The front wheels of a small robot hang from a cross-member that rocks 3 degrees each way, so that all wheels stay on the floor. Design that member; 200 a year, indoors.

Datum: the top of the drive mounts is z 0, x across, y lengthwise, zero at the middle. The pivot runs along y at z 10.2, in two flanged bushes, 12 mm outside and 8 long including a 2 mm flange. The fixed blocks beside them have their faces at y ±19.1.

Two drive mounts, 12 x 54 mm on top, hang at x ±100. Each has two M4 screws coming up from below at y ±21.5, and two 3 mm dowels at y ±15.5. The 32 mm motors between them reach up to z -1. Side walls stand at x ±112.

At worst each wheel pushes up with 217 N at x ±145.

With the motors 1 mm below, all the depth has to go upward. I mill the beam from 6061-T6 as a flat bar 8 mm thick, with a boss in the middle for the pivot.

Bending is worst beside the boss, at x 10: 217 N × 135 mm = 29.3 N m. At 34 mm wide and 8 thick the section gives 363 mm³, so 81 MPa, about a third of yield. The 34 mm also follows from the blocks: with two 2 mm flanges it leaves 0.1 mm of play a side. Toward the ends the beam widens to 54 mm to cover the mounts, and it stops at x ±106, clear of the walls as it rocks.

The boss is 20 mm wide along x and 19 high, with 4.2 mm of metal under the bush bore and 2.8 above. The M4 threads go right through the 8 mm; the dowels are pressed into blind holes from below. It is anodised.

The part in CadQuery (millimetres):

```python
"""Rocker beam."""

import cadquery as cq

WHEEL_D = 101.6
AXLE_Z = WHEEL_D / 2
LEAD_IN = 0.4
DRIVEN = 0.02
MOUNT_AT = 94
MOUNT_T = 12
MOUNT_W = 54
MOUNT_H = 34
MOUNT_SCREW = 21.5
MOUNT_DOWEL = 15.5
DOWEL_D = 3
DOWEL_L = 8
MOUNT_MID = MOUNT_AT + MOUNT_T / 2
FLANGE_AT = MOUNT_AT + MOUNT_T
MOUNT_SCREWS = [(sx * MOUNT_MID, sy * MOUNT_SCREW) for sx in (-1, 1) for sy in (-1, 1)]  # about an axle
MOUNT_DOWELS = [(sx * MOUNT_MID, sy * MOUNT_DOWEL) for sx in (-1, 1) for sy in (-1, 1)]
PIVOT_Z = 78
BEAM_Z = AXLE_Z + MOUNT_H / 2
BEAM_T, BEAM_W, BEAM_TAPER, BEAM_BOSS_W, BEAM_BOSS_H = 8, 34, (66, 88), 20, 19
BUSH = (8, 12, 8, 16, 2)  # bore, outside, length, flange, flange thickness

quarter = [(FLANGE_AT, MOUNT_W / 2), (BEAM_TAPER[1], MOUNT_W / 2), (BEAM_TAPER[0], BEAM_W / 2)]
half = quarter + [(-x, y) for x, y in reversed(quarter)]

beam = (
    cq.Workplane("XY")
    .polyline(half + [(-x, -y) for x, y in half])
    .close()
    .extrude(BEAM_T)
)
beam = beam.edges("|Z").edges("not (<X or >X)").fillet(12)
beam = beam.edges("|Z").edges("<X or >X").fillet(5)
beam = beam.union(
    cq.Workplane("XY").box(BEAM_BOSS_W, BEAM_W, BEAM_BOSS_H, centered=(True, True, False))
)

bore = (
    cq.Workplane("XZ", origin=(0, 0, PIVOT_Z - BEAM_Z))
    .circle(BUSH[1] / 2)
    .extrude(BEAM_W / 2, both=True)
)
beam = (
    beam.cut(bore)
    .edges("%CIRCLE")
    .filter(lambda e: abs(e.radius() - BUSH[1] / 2) < 1e-4)
    .chamfer(LEAD_IN)
)

screws = cq.Workplane("XY").pushPoints(MOUNT_SCREWS).circle(2).extrude(BEAM_T)  # M4
dowels = cq.Workplane("XY").pushPoints(MOUNT_DOWELS).circle((DOWEL_D - DRIVEN) / 2).extrude(DOWEL_L / 2)

result = beam.cut(screws).cut(dowels)
```
